- Rear body of a spraying drone: joins two rotor arms to two side beams and houses a power board.
- Datum: centreline; y rearward from the drone's middle; z up from the beam tops.
- Beams: 28 mm wide at x = ±150, ending at y = 228. M5 bolts at x = ±158, y = 161 and 213. Cables rise through 15 mm holes at x = ±145, y = 182.
- Arm hinges: flat faces centred at x = ±180, y = 238, z = 33, facing 34° rearward of sideways and 1° down. Each needs four M5 holes 32 × 24 mm apart, two 3 mm dowels, a 20 mm cable hole and, 34.5 mm from the centre toward the rear, a 5.3 mm hole for the arm's lock sensor, the pattern turned 12° with its forward end up.
- Each rotor lifts up to 120 N, 453 mm out from its face.
- Board 150 × 68 mm at y = 217, on four M3 screws 140 × 58 mm apart and a fifth at x = 6, y = 203; battery socket fixed at x = ±32, y = 172; a cover closes the top at z = 66, on posts at x = ±104, y = 165 and 255.
- A camera hangs under the floor at y = 257, on M3 screws at x = ±28, with a 10 mm hole for its lead at x = 0. Four cable tie mounts sit at z = 22, on M3 screws at x = ±121, y = 241 and x = ±109, y = 178.
- Outdoors, wet. 5,000 a year.

Each hinge face sees 120 N × 0.453 m = 54 N m, and the part must also be a dry box. A ribbed tub does both. At 5,000 a year I die-cast it in A380, with 2.5 mm walls, a 3 mm floor and 1° of draft. The end walls slant square to the arms, so the hinges bolt straight on.

The hinge patterns lean, so each hinge presses hardest on the tub's side corner, near the rim. Those corners are filled inside, and the rear wall is thicker beside the hinges.

Lift tries to peel the frame off the beams from the rear. About the front edge, 120 × 341 mm over a 63 mm lever puts some 0.65 kN on each rear bolt. There the floor rises to 7 mm in a wide cone.

Board, cover posts and the battery socket's posts stand on bosses 6 mm above the floor, with blind M3 threads. Six 4 mm holes drain the floor. Holes are drilled and tapped in a jig, then the frame is painted.

The model, in CadQuery:

```python
"""Tail frame, drawn half a turn about z from the brief's datum: the drone's rear is at -y here, and x is reversed too.
The nose frame, at the drone's other end, shares these functions; what serves it alone is not built here."""

import math
import cadquery as cq

BOTH = (-1, 1)
PITCH = {3: 0.5, 4: 0.7, 5: 0.8, 6: 1}
CLEARANCE = {3: 3.4, 4: 4.5, 5: 5.5}


def tan(degrees):
    return math.tan(math.radians(degrees))


def polar(radius, degrees):
    return radius * math.cos(math.radians(degrees)), radius * math.sin(math.radians(degrees))


def four(x, y, centre=(0, 0)):
    return [(centre[0] + i * x, centre[1] + j * y) for i in BOTH for j in BOTH]


ROOT_X, ROOT_Y, ROOT_HEIGHT = 180, 238, 33  # where an arm's axis leaves its frame, above that frame's underside
ARM_SWEEP = 34
HINGE_LEAN = 12  # front arms sink and rear arms rise as they fold
FRAME_HEIGHT, FRAME_FLOOR, FRAME_WALL, FRAME_DRAFT = 66, 3, 2.5, 1
FRAME_FRONT, FRAME_BACK, FRAME_BACK_X, FRAME_END, FRAME_CORNER = -268, -150, 174, 38, 9
BOSS_TOP, BOSS_D = 9, 7
CORNER_FILL = (14.5, 30)  # inside the tail's two side corners
BOLT_X = 158
TAIL_BOLT_Y = 213
TAIL_PAD = 7
TRUNK_X, TRUNK_Y, TRUNK_HOLE = 145, 182, 15  # where the body's cables rise from the beams into the tail
HUB_Y = -217
HUB_HOLES = [(x, y + HUB_Y) for x, y in [*four(70, 29), (-6, 14)]]
POSTS = four(104, 45, (0, -210))
SOCKET_Y = -172
MID_POSTS = [(i * 32, SOCKET_Y) for i in BOTH]  # here they carry the battery socket
DRAINS = [(k * x, y) for x, y in ((184, -204), (122, -258), (80, -258)) for k in BOTH]  # three on each side, among the ribs
CAMERA_Y = -257
CAMERA_SCREWS = [(i * 28, CAMERA_Y) for i in BOTH]
ARM_TIE = (112, -241)
TAIL_TIE = (100, -178)
TIE_BOSS = 22
TIE_SCREW = 9
TAIL_TIES = [(k * (x + TIE_SCREW), y) for x, y in (ARM_TIE, TAIL_TIE) for k in BOTH]
HINGE_SCREWS, CABLE_Y, CABLE_HOLE = four(16, 12, (2, 0)), 4, 20
HINGE_DOWEL = 3
HINGE_DOWELS = [(CABLE_Y + k * 16, 0) for k in BOTH]
SENSOR_Y = -34.5
GEAR_Y = -34
LEG_HALF = 169
SOCKET_PITCH = 26
REAR_LEG_BOLTS = [GEAR_Y + LEG_HALF + k * SOCKET_PITCH for k in BOTH]
RIM_GROW = (FRAME_HEIGHT - ROOT_HEIGHT) * tan(FRAME_DRAFT)


def frame_outline():
    along = polar(FRAME_END, 90 - ARM_SWEEP)
    half = [(ROOT_X + (FRAME_FRONT + ROOT_Y) * tan(ARM_SWEEP), FRAME_FRONT), (ROOT_X + along[0], along[1] - ROOT_Y), (FRAME_BACK_X, FRAME_BACK)]
    return half + [(-x, y) for x, y in half[::-1]]


def frame_block(grow, bottom):
    """The outline of nose and tail, grown all round, from the rim down to the bottom. It narrows downward by the draft."""
    return (
        cq.Workplane("XY", origin=(0, 0, FRAME_HEIGHT))
        .polyline(frame_outline()).close()
        .offset2D(-FRAME_CORNER)
        .offset2D(FRAME_CORNER + grow)
        .extrude(bottom - FRAME_HEIGHT, taper=FRAME_DRAFT)
    )


def bosses(places, d, start, end, draft=2):
    height = end - start
    boss = cq.Solid.makeCone(d / 2, d / 2 - height * tan(draft), height)
    return cq.Workplane("XY", origin=(0, 0, start)).pushPoints(places).eachpoint(lambda loc: boss.moved(loc), True)


def blind_taps(places, top, d, depth):
    """Threads are plain at the major diameter; a blind hole ends in the drill's point."""
    r = d / 2
    core, deep = r - PITCH[d] / 2, depth + 2 * PITCH[d]
    tool = (
        cq.Workplane("XZ")
        .polyline([(0, 0.5), (r, 0.5), (r, -depth), (core, -depth), (core, -deep), (0, -deep - core / tan(59))])
        .close()
        .revolve(360, (0, 0, 0), (0, 1, 0))
        .val()
    )
    return cq.Workplane("XY", origin=(0, 0, top)).pushPoints(places).eachpoint(lambda loc: tool.moved(loc), True)


# A ribbed tub whose slanted end walls carry the arm hinges
frame = frame_block(RIM_GROW, 0).faces("<Z").edges().fillet(2)
frame = frame.cut(frame_block(RIM_GROW - FRAME_WALL, FRAME_FLOOR).faces("<Z").edges().fillet(1.5))

ribs = (
    cq.Workplane("XY", origin=(0, 0, FRAME_FLOOR))
    .pushPoints([(x, (FRAME_FRONT + FRAME_BACK) / 2) for x in (-88, 88)])
    .rect(3, FRAME_BACK - FRAME_FRONT - 3)
    .extrude(11 - FRAME_FLOOR, taper=3)
)
frame = (
    frame.union(ribs)
    .union(bosses(HUB_HOLES + POSTS + MID_POSTS, BOSS_D, FRAME_FLOOR, BOSS_TOP, 3))
    .union(bosses(TAIL_TIES, BOSS_D + 0.5, FRAME_FLOOR, TIE_BOSS))
)

# the wall at FRAME_FRONT, the tail's rear wall, is thicker where the hinges press on it
# the rear hinges lean the other way, and press on the side corners at the rim
corner_x, corner_y = frame_outline()[1]
fills = (
    cq.Workplane("XY", origin=(0, 0, FRAME_FLOOR))
    .pushPoints([(k * BOLT_X, FRAME_FRONT - 0.4) for k in BOTH])
    .rect(40, 10)
    .extrude(FRAME_HEIGHT - FRAME_FLOOR, taper=FRAME_DRAFT)
    .pushPoints([(k * corner_x, corner_y) for k in BOTH])
    .rect(*CORNER_FILL)
    .extrude(FRAME_HEIGHT - FRAME_FLOOR, taper=FRAME_DRAFT)
)
frame = frame.union(frame_block(RIM_GROW - FRAME_WALL / 2, 0).intersect(fills))

tail_bolts = [(i * BOLT_X, -TAIL_BOLT_Y) for i in BOTH]
frame = frame.union(bosses(tail_bolts, 30, FRAME_FLOOR, TAIL_PAD, 60))  # the rear arms' lift hangs on these two bolts

frame = (
    frame.cut(blind_taps(TAIL_TIES, TIE_BOSS, 3, 7))
    .cut(blind_taps(HUB_HOLES, BOSS_TOP, 3, 5.5))  # blind, as in the nose frame, whose floor closes a sealed case
    .cut(blind_taps(POSTS + MID_POSTS, BOSS_TOP, 3, 6))
)

for places, d, depth in (
    (CAMERA_SCREWS, CLEARANCE[3], FRAME_FLOOR),  # camera, its lead, drains
    ([(0, CAMERA_Y)], 10, FRAME_FLOOR),
    (DRAINS, 4, FRAME_FLOOR),
    ([(i * BOLT_X, -REAR_LEG_BOLTS[1]) for i in BOTH], CLEARANCE[5], FRAME_FLOOR),
    (tail_bolts, CLEARANCE[5], TAIL_PAD),
    ([(i * TRUNK_X, -TRUNK_Y) for i in BOTH], TRUNK_HOLE, FRAME_FLOOR),
):
    frame = frame.cut(cq.Workplane("XY", origin=(0, 0, -0.5)).pushPoints(places).circle(d / 2).extrude(depth + 1))

# The hinge's holes, square to the slanted wall
hinge = (
    cq.Location((ROOT_X, -ROOT_Y, ROOT_HEIGHT))
    * cq.Location((0, 0, 0), (0, 0, 1), -ARM_SWEEP)
    * cq.Location((0, 0, 0), (0, 1, 0), FRAME_DRAFT)
    * cq.Location((0, 0, 0), (1, 0, 0), HINGE_LEAN)
)
for places, d, depth in (
    (HINGE_SCREWS, CLEARANCE[5], FRAME_WALL + 0.5),
    ([(CABLE_Y, 0)], CABLE_HOLE, FRAME_WALL + 0.5),
    (HINGE_DOWELS, HINGE_DOWEL, FRAME_WALL + 0.5),
    ([(SENSOR_Y, 0)], 5.3, 10),  # the lock sensor's thread sealant closes it
):
    holes = cq.Workplane("YZ", origin=(0.5, 0, 0)).pushPoints(places).circle(d / 2).extrude(-depth - 0.5)
    holes = cq.Workplane(obj=holes.val().moved(hinge))
    frame = frame.cut(holes).cut(holes.mirror("YZ"))

result = frame
```
